- Air leaves a freeze dryer's cold pot through this pipe, on its way to a vacuum pump.
- Datum: the pot's vertical axis, z = 0 at the height of the outlet hole, x positive to the right; mm.
- Pot wall: 220 inside, 223 outside, with a 19.3 hole on its left side. The joint must be vacuum-tight, and a rack 207 across passes inside the pot.
- Foam covers the pot out to radius 161; the cabinet's left panel starts at x -228.8.
- Hose: bore 18, pushed on from below and clamped over 18 of length. The pipe's end is at x -177, z -120, and points straight down.
- The hose leads to a port with a 16 bore at z -173. The passage may not be narrower than that.
- Outside pressure 0.101 MPa; -55 °C at the pot, room temperature at the hose.
- 300 needed yearly.

A 16 mm passage and an 18 mm hose set the tube: 19 mm outside with a 1.5 mm wall gives exactly the port's bore, and the hose stretches by 1 mm to grip it.

The pipe leaves the pot level and turns down once, on a 30 mm radius. The vertical leg then passes the foam with a gap of 6.5 mm and stays 42 mm from the side panel. Its straight part is 90 mm long, so the 18 mm of hose and the clamp sit on round tube.

Bending stretches the outer side by 9.5 / 30 = 32%. Annealed 304 takes more than 40%, and it welds to the stainless pot and stands frost and meltwater. The wall there thins to about 1.5 x 30 / 39.5 = 1.1 mm, ample for one atmosphere on so small a tube.

At the pot the end reaches at most 0.5 mm past the wall's inner face. A centred rack still clears it by 6 mm.

The part in OpenSCAD (millimetres):

```openscad
// Vacuum pipe. Here z is measured from the floor: the outlet hole, z = 0 in the brief, is at z = 700.

$fn = 96;

POT_R = 110;
STUB_Z = 700;
STUB_D = 19;
STUB_WALL = 1.5;
PIPE_X = -177;
PIPE_END_Z = 580;
PIPE_BEND = 30;

STUB_R = POT_R - 0.5;
eps = 0.01;

// centre of the bend
bend_x = PIPE_X + PIPE_BEND;
bend_z = STUB_Z - PIPE_BEND;

// solid rod along the pipe's path, longer by extra at both ends
module run(d, extra = 0) {
    // from the stub to the bend
    translate([bend_x - eps, 0, STUB_Z])
        rotate([0, 90, 0])
            cylinder(d = d, h = -STUB_R - bend_x + eps + extra);

    translate([bend_x, 0, bend_z])
        rotate([90, 0, 0])
            rotate([0, 0, 90])
                rotate_extrude(angle = 90)
                    translate([PIPE_BEND, 0])
                        circle(d = d);

    // from the bend down to the open end
    translate([PIPE_X, 0, PIPE_END_Z - extra])
        cylinder(d = d, h = bend_z - PIPE_END_Z + eps + extra);
}

difference() {
    run(STUB_D);
    run(STUB_D - 2 * STUB_WALL, extra = 1);
}
```
